Outer shell of a toy robot's left shin, between a free knee and ankle. Datum: knee axis and seam plane; "out" is away from the body. Sizes in mm.

- Knee pin: 3 dia steel on the datum, its end 15 out. Thigh tongue: flank 9.5 out, in a 19 dia recess.
- Ankle pin: 3 dia, 15 behind and 62 below, its end 20 out. Foot post: flank 14 out; foot recess 28.4 dia.
- Instep guard, on the foot: flank 12.6 out, from 13 to 27 ahead, its top 51 below with the leg upright. It stands in the shin's front wall, which needs a notch there.
- Link pin: 3 dia, 12 ahead and 15 below, its end 3.9 out. A spring hook occupies it up to 0.2 out.
- All three pins are knurled at their outer ends, and must stay fixed in this half.
- Inner half: screw sleeves 13 ahead/43 below, 11.5 behind/20 below, 22 behind/43 below; they meet this half 3 out.
- Carries the robot's 5 N on one leg, and parcel drops.
- 100,000 a year.

The three pins set the leg's geometry, so this half grips them and the inner half only slips over their free ends. It is moulded in ABS with 1.6 mm walls and draws outward from the seam.

Each pin has a blind boss with 0.02 mm of interference on its knurl, 1.5 mm from the seat's floor. The seats widen toward their mouths, so they grip only about the last 2 mm of each pin. The knee seat is 5.5 mm deep, the ankle seat 6 mm and the link seat 3.9 mm. The link boss stops 0.2 mm outside the seam, where the spring hook begins, and a rib stiffens it from below.

Round hubs cover the pin ends. The knee hub is about 18 mm across, in the thigh's 19 mm recess, and the ankle hub about 27 mm, in the foot's 28.4 mm one. Inside, the shell is cut back 0.2 mm from the tongue and the post.

Three screw bosses end 3 mm outside the seam. They take screws from the inner side, so none shows here. Vents, hub rings and a facet under the knee are moulded in.

The model, in FreeCAD:

```python
"""Shin outer left."""

import math
import FreeCAD as App
import Part
from FreeCAD import Vector

WALL = 1.6
FLANK = 3  # degrees that a shell's flanks lean in from the seam
DRAFT = 0.7  # degrees on bosses, ribs and bores
PLAY = 0.2
KNURLED = 0.02  # interference of a moulded hub on a knurl, which carries the load
DEEP = 45  # a boss or rib this long is sure to reach the shell
PIN = 3
PIN_BOSS = 5.6
SCREW_SIZE, SCREW_PILOT, SCREW_BOSS = 2.3, 1.85, 4.6
SHIN_X = 31.5
FOOT_X = 34.5
ANKLE = (15, -62)  # from the knee
THIGH_LINK_FOOT = (-12, -15)  # on the shin, from the knee
LINK_THICK = 1.5
THIGH_LINK_X, KNEE_SPRING_X = 28, 31.2  # their planes, from the robot's middle
KNEE_WIRE = 0.5
LINK_PIN_LENGTH, KNEE_PIN_LENGTH, ANKLE_PIN_LENGTH = 12, 30, 34
TONGUE_HALF = 9.5
SHIN_ROWS = [(-59.3, -17, 30.5, 21.3), (-49, -20.3, 33.3, 21.5), (-38, -20.7, 33, 20.5), (-23, -22, 24.8, 18.2), (-11, -25.2, 17.3, 17.4), (-7.5, -25.5, 15.4, 16.9), (-4.2, -22.5, 12.8, 13.8)]
SHIN_SCREWS = [(-13, -43), (11.5, -20), (22, -43)]
SHIN_JOINT = 3  # where the screw bosses meet, outside the seam
SHIN_VENTS = [((3, -25), (3, -40)), ((9, -28), (9, -41)), ((15, -32), (15, -42))]
SHIN_BROW, SHIN_BROW_HALF, SHIN_BROW_RISE = (-9.5, -5.8), 10.5, 0.5  # a raised facet under the knee, from z to z
KNEE_HUB, KNEE_HUB_FACE = 18, 17.2
ANKLE_HUB, ANKLE_HUB_FACE, ANKLE_HALF = 27, 23.2, 11
HUB_RING = 0.9
GUARD_NOTCH_HALF, GUARD_NOTCH_TOP = 11.2, -49.2
X, Z = Vector(1, 0, 0), Vector(0, 0, 1)


def tan(angle):
    return math.tan(math.radians(angle))


def limb_section(at, front, rear, high, nose, tail, crown=0.5, blend=2.0):
    """Half a limb from its front seam to its rear seam; nose and tail are its bevels (along, up)."""
    left, right = front + (high - nose[1]) * tan(FLANK), rear - (high - tail[1]) * tan(FLANK)
    a, b = left + nose[0], right - tail[0]
    return at, [(front, 0, 0), (left, high - nose[1], blend), (a, high - crown, blend), ((a + b) / 2, high, 0), (b, high - crown, blend), (right, high - tail[1], blend), (rear, 0, 0)]


def skin(rows, inset=0.0, creases=(), lean=(2, 2)):
    """A half body lofted through rows, standing on its seam plane; inset shrinks it by a wall.

    It is smooth but for the rows named in creases. Its ends lean in by lean degrees."""
    slope = {0: tan(lean[0]), len(rows) - 1: -tan(lean[1])}
    net = [[Vector(at + slope.get(i, 0) * v, u, v) for u, v, _ in points] for i, (at, points) in enumerate(rows)]
    count, width = len(net), len(net[0])
    facing = {(i, j): (net[i + 1][j + 1] - net[i][j]).cross(net[i + 1][j] - net[i][j + 1]).normalize() for i in range(count - 1) for j in range(width - 1)}

    def sunk(i, j):
        normals = [tuple(facing[k, m]) for k in (i - 1, i) for m in (j - 1, j) if (k, m) in facing]
        end = inset if i == 0 else -inset
        move = [0.0, 0.0, 0.0]
        for _ in range(25):
            short = [inset - sum(a * b for a, b in zip(n, move)) for n in normals]
            move = [move[k] + sum(s * n[k] for s, n in zip(short, normals)) / len(normals) for k in range(3)]
            if j in (0, width - 1):
                move[2] = 0.0
            if i in slope:
                move[0] = end + slope[i] * move[2]
        return net[i][j] + Vector(*move)

    def curve(i):
        points = [sunk(i, j) for j in range(width)] if inset else net[i]
        poles = []
        for j, (point, (_, _, blend)) in enumerate(zip(points, rows[i][1])):
            if blend:
                before, after = points[j - 1] - point, points[j + 1] - point
                back = min(max(blend - 0.5 * inset, 0.4 * blend), 0.4 * before.Length, 0.4 * after.Length)
                poles += [point + before.normalize() * back, point, point + after.normalize() * back]
            else:
                poles.append(point)
        knots = [float(k) for k in range(len(poles) - 2)]
        mults = [4] + [1] * (len(knots) - 2) + [4]
        spline = Part.BSplineCurve()
        spline.buildFromPolesMultsKnots([Vector(p.z, p.y, p.x) for p in poles], mults, knots, False, 3)
        return spline.toShape()

    curves, breaks = [curve(i) for i in range(count)], [0, *creases, count - 1]
    walls = []
    for a, b in zip(breaks, breaks[1:]):
        walls += Part.makeLoft([Part.Wire([c]) for c in curves[a : b + 1]], False, b == a + 1, False, 8).Faces
    chords = [Part.makeLine(c.valueAt(c.FirstParameter), c.valueAt(c.LastParameter)) for c in (curves[0], curves[-1])]
    ends = [Part.Face(Part.Wire([c, chord])) for c, chord in zip((curves[0], curves[-1]), chords)]
    seam = [edge for face in walls for edge in face.Edges if abs(edge.CenterOfMass.x) < 1e-4]
    seam.sort(key=lambda edge: edge.CenterOfMass.z)
    front = [edge for edge in seam if edge.CenterOfMass.y < 0]
    rear = [edge for edge in seam if edge.CenterOfMass.y > 0]
    base = Part.Face(Part.Wire([*front, chords[1], *reversed(rear), chords[0]]))
    shell = Part.makeCompound(walls + ends + [base])
    shell.sewShape()
    return Part.makeSolid(shell)


def ring(at, *steps):
    """A hollow body of revolution with the closed profile steps (height along x, diameter)."""
    y, z = at
    profile = Part.makePolygon([Vector(h, y + d / 2, z) for h, d in steps], True)
    return Part.Face(profile).revolve(Vector(0, y, z), X, 360)


def turned(at, *steps):
    """A body of revolution through steps (height along x, diameter)."""
    return ring(at, (steps[0][0], 0), *steps, (steps[-1][0], 0))


def outline(corners, height, grow=0.0):
    """A closed outline through counterclockwise corners (y, z), moved outward by grow."""
    flat = [Vector(a, b, 0) for a, b in corners]
    points = []
    for k, corner in enumerate(flat):
        into, out = (corner - flat[k - 1]).normalize(), (flat[(k + 1) % len(flat)] - corner).normalize()
        p = corner + (into + out).cross(Z) * (grow / (1 + into.dot(out)))
        points.append(Vector(height, p.x, p.y))
    return Part.makePolygon(points, True)


def slab(corners, start, end, draft):
    """An outline extruded from start to end, widening by draft."""
    return Part.makeLoft([outline(corners, start), outline(corners, end, abs(end - start) * tan(draft))], True, True)


def oblong(a0, a1, b0, b1):
    return [(a0, b0), (a1, b0), (a1, b1), (a0, b1)]


def stadium(start, end, width, low, high):
    """A round-ended bar between two centres, from low to high."""
    start, end = Vector(low, *start), Vector(low, *end)
    way = (end - start).normalize() * (width / 2)
    side = way.cross(X)
    edges = [
        Part.LineSegment(start + side, end + side).toShape(),
        Part.Arc(end + side, end + way, end - side).toShape(),
        Part.LineSegment(end - side, start - side).toShape(),
        Part.Arc(start - side, start - way, start + side).toShape(),
    ]
    return Part.Face(Part.Wire(edges)).extrude(X * (high - low))


def taper(length):
    """What a diameter gains by draft over that length."""
    return 2 * abs(length) * tan(DRAFT)


def rib(corners, tip=0.0):
    """A rib or pad that rises from the shell and ends at tip."""
    return slab(corners, tip, tip + DEEP, DRAFT)


def screw_boss(at, tip, length=22):
    """A boss for a tapping screw, with a lead-in; it is cored down to the shell."""
    return ring(at, (tip, SCREW_SIZE + 0.1), (tip + 0.4, SCREW_PILOT), (tip + length, SCREW_PILOT - 0.8 * taper(length)), (tip + length, SCREW_BOSS + taper(length)), (tip + 0.3, SCREW_BOSS), (tip, SCREW_BOSS - 0.6))


def leg_socket(at, tip, floor, length=26):
    """A boss with a blind seat for a steel pin, cored on behind the seat's floor.

    A leg's pins are pressed into its outer half by their knurled ends, and the inner half slips over them."""
    seat = PIN - KNURLED - 0.8 * taper(1.5)  # it has its size 1.5 mm off the floor
    mouth = seat + 0.8 * taper(floor - tip - 0.3)
    return ring(at, (tip, mouth + 0.6), (tip + 0.3, mouth), (floor, seat), (floor, 0.62 * PIN), (tip + length, 0.62 * PIN - 0.8 * taper(tip + length - floor)), (tip + length, PIN_BOSS + taper(length)), (tip, PIN_BOSS))


def shin_skin(inset=0.0):
    rows = [limb_section(z, front, rear, outer, (4.5, 4), ((rear - front) / 7, 6), 1, 2.5) for z, front, rear, outer in SHIN_ROWS]
    return skin(rows, inset, creases=(1, 4, 5), lean=(1, 2))


FOOT_OFFSET = FOOT_X - SHIN_X


def shin_form(inset=0.0):
    """The shin with its knee and ankle hubs."""
    face = ANKLE_HUB_FACE - inset
    knee = turned((0, 0), (0, KNEE_HUB + 0.4 - 2 * inset), (KNEE_HUB_FACE - inset, KNEE_HUB - 0.8 - 2 * inset))
    ankle = turned(ANKLE, (0, ANKLE_HUB + 0.4 - 2 * inset), (face - 2.5, ANKLE_HUB - 0.6 - 2 * inset), (face, ANKLE_HUB - 3.4 - 2 * inset))
    return shin_skin(inset).fuse([knee, ankle])


def shin_openings():
    """Room for the thigh's tongue, the foot's post and the instep guard."""
    knee = slab([(-21, -9.6), (4, -9.6), (12.6, -5.6), (12.6, 12), (-21, 12)], TONGUE_HALF + PLAY, -1, 1)
    ankle = slab(oblong(-21, 36, -80, -54), ANKLE_HALF + PLAY + FOOT_OFFSET, -1, 1)
    notch = slab(oblong(-25, -16.5, -70, GUARD_NOTCH_TOP), GUARD_NOTCH_HALF + FOOT_OFFSET, -1, 3)
    sole = slab(oblong(-13.8, 1, -70, -56), 16.4, -1, 1)
    return [knee, ankle, notch, sole]


def hub_trim(at, face, outer, inner, centre):
    """The raised ring and button on a hub."""
    return [ring(at, (face - 0.2, outer), (face + HUB_RING, outer - 1.2), (face + HUB_RING, inner + 0.6), (face - 0.2, inner)), ring(at, (face - 0.2, centre), (face + 0.7, centre - 0.8), (face + 0.7, 0.45 * centre), (face - 0.2, 0.4 * centre))]


LINK_SEATS = {-1: THIGH_LINK_X - LINK_THICK / 2 - PLAY, 1: KNEE_SPRING_X + KNEE_WIRE}  # the thigh link and the spring's hook lie between the shin's bosses
LINK_PIN_X = sum(LINK_SEATS.values()) / 2


def shin_half(*fittings):
    brow = shin_skin(-SHIN_BROW_RISE).common(slab(oblong(-28, -22.5, *SHIN_BROW), SHIN_BROW_HALF, 0, 2))
    trim = hub_trim((0, 0), KNEE_HUB_FACE, KNEE_HUB - 1.4, 11.5, 7.5) + hub_trim(ANKLE, ANKLE_HUB_FACE, ANKLE_HUB - 4.2, 16, 10.5)
    body = shin_form().fuse(brow).removeSplitter().fuse(trim).removeSplitter()
    knee = leg_socket((0, 0), TONGUE_HALF + PLAY, KNEE_PIN_LENGTH / 2 + PLAY)
    ankle = leg_socket(ANKLE, ANKLE_HALF + PLAY + FOOT_OFFSET, ANKLE_PIN_LENGTH / 2 + PLAY + FOOT_OFFSET)
    tip = LINK_SEATS[1] - SHIN_X
    link = leg_socket(THIGH_LINK_FOOT, tip, LINK_PIN_X - SHIN_X + LINK_PIN_LENGTH / 2 + PLAY)
    y, z = THIGH_LINK_FOOT
    gusset = rib(oblong(y - 0.55, y + 0.55, z - 9, z - 2.4), max(tip + 1, 0.2))
    room = shin_form(WALL).cut([knee, ankle, link, gusset, *fittings])
    return body.cut(room).cut(shin_openings())


def make_shin_outer_left():
    shin = shin_half(*(screw_boss(at, SHIN_JOINT) for at in SHIN_SCREWS))
    core = shin_skin(0.6)
    vents = [stadium(a, b, 2.6, 12, 25).cut(core) for a, b in SHIN_VENTS]
    return shin.cut(vents).removeSplitter()


result = make_shin_outer_left()
Part.show(result)
```
